- Job: floor of the cupboard in a slim kitchen cabinet. Everything above stands on it, and it stands on four casters.
- Datum: x from the middle of the width, y from the cabinet's front edge, heights from the upper face.
- Two side panels, 15 mm thick, stand on the upper face with outer sides at x = ±195, from y = 0 to 360.
- A back panel, 9 mm thick and 371 mm wide, is centred on y = 349.5. Its lower edge reaches 6 mm below the upper face and must be held there.
- Caster plates, 70 x 38 mm, sit below at x = ±156, y = 21 and 313. Their holes are 58 mm apart in x and 22 mm in y, for 3.5 mm screws.
- Load: 63 kg in all; about 310 N on one caster if the cabinet rocks on two opposite corners.
- A door hangs in front, its back at y = -3.
- Splashes and wet mops. 3,000 a year.

The caster screws decide the thickness. I want 19 mm screws for wheels that get knocked, and their 18.5 mm pilot holes must not break through the cupboard's floor, so I take 22 mm plywood, which leaves 3.5 mm.

The finished size is 390 x 360 mm. The board is sawn 388 x 358 to take 1 mm edging all round.

Three countersunk screws a side come up from below into the side panels, at y = 60, 172 and 284. There they miss the caster plates, which cover y = 2 to 40 and 294 to 332. Dowels at y = 92 and 252 locate the sides.

The back stands in a groove 9.5 mm wide and 6 mm deep. It stops about 4 mm short of the finished side edges, so nothing shows from outside. The router leaves its ends round; the straight part runs to x = ±186, just past the back's square corners.

The part in FreeCAD (millimetres):

```python
"""Base. Here z runs up from the underside, so the brief's upper face lies at z = 22."""

import FreeCAD as App
import Part
from FreeCAD import Vector

board_t = 15
plate_t = 22
band_t = 1
width, depth = 390, 360
inner_x = width / 2 - board_t
side_x = inner_x + board_t / 2
back_t = 9
back_y = 349.5
groove_depth = 6
groove_w = back_t + 0.5
dowel_d = 6
dowel_face = 12
screw_d = 4
screw_clear = 4.5
pan_pilot = 2.5
long_pan_depth = 18.5
base_screw_y, base_dowel_y = (60, 172, 284), (92, 252)
caster_x = 156
caster_y = (21, 313)
caster_holes = (58, 22)
HANDS = -1, 1


def both(size):
    """The two ends of a centred size."""
    return -size / 2, size / 2


casters = [(h * caster_x, y) for y in caster_y for h in HANDS]  # front left, front right, rear left, rear right
caster_screws = [(x + dx, y + dy) for x, y in casters for dx in both(caster_holes[0]) for dy in both(caster_holes[1])]

base = Part.makeBox(width - 2 * band_t, depth - 2 * band_t, plate_t, Vector(band_t - width / 2, band_t, 0))

# Groove for the back, with round ends
groove_x = inner_x + groove_depth
front_y, rear_y = back_y - groove_w / 2, back_y + groove_w / 2
front_left = Vector(-groove_x, front_y, plate_t)
front_right = Vector(groove_x, front_y, plate_t)
rear_right = Vector(groove_x, rear_y, plate_t)
rear_left = Vector(-groove_x, rear_y, plate_t)
outline = Part.Wire([
    Part.LineSegment(front_left, front_right).toShape(),
    Part.Arc(front_right, Vector(groove_x + groove_w / 2, back_y, plate_t), rear_right).toShape(),
    Part.LineSegment(rear_right, rear_left).toShape(),
    Part.Arc(rear_left, Vector(-groove_x - groove_w / 2, back_y, plate_t), front_left).toShape(),
])
base = base.cut(Part.Face(outline).extrude(Vector(0, 0, -groove_depth)))

# Dowel holes in the upper face
for h in HANDS:
    for y in base_dowel_y:
        base = base.cut(Part.makeCylinder(dowel_d / 2, dowel_face, Vector(h * side_x, y, plate_t - dowel_face)))

# Screw holes, countersunk 90 degrees from the underside
for h in HANDS:
    for y in base_screw_y:
        pos = Vector(h * side_x, y, 0)
        base = base.cut(Part.makeCylinder(screw_clear / 2, plate_t, pos))
        base = base.cut(Part.makeCone(screw_d, 0, screw_d, pos))

# Caster pilot holes in the underside
for x, y in caster_screws:
    base = base.cut(Part.makeCylinder(pan_pilot / 2, long_pan_depth, Vector(x, y, 0)))

result = base
Part.show(result)
```
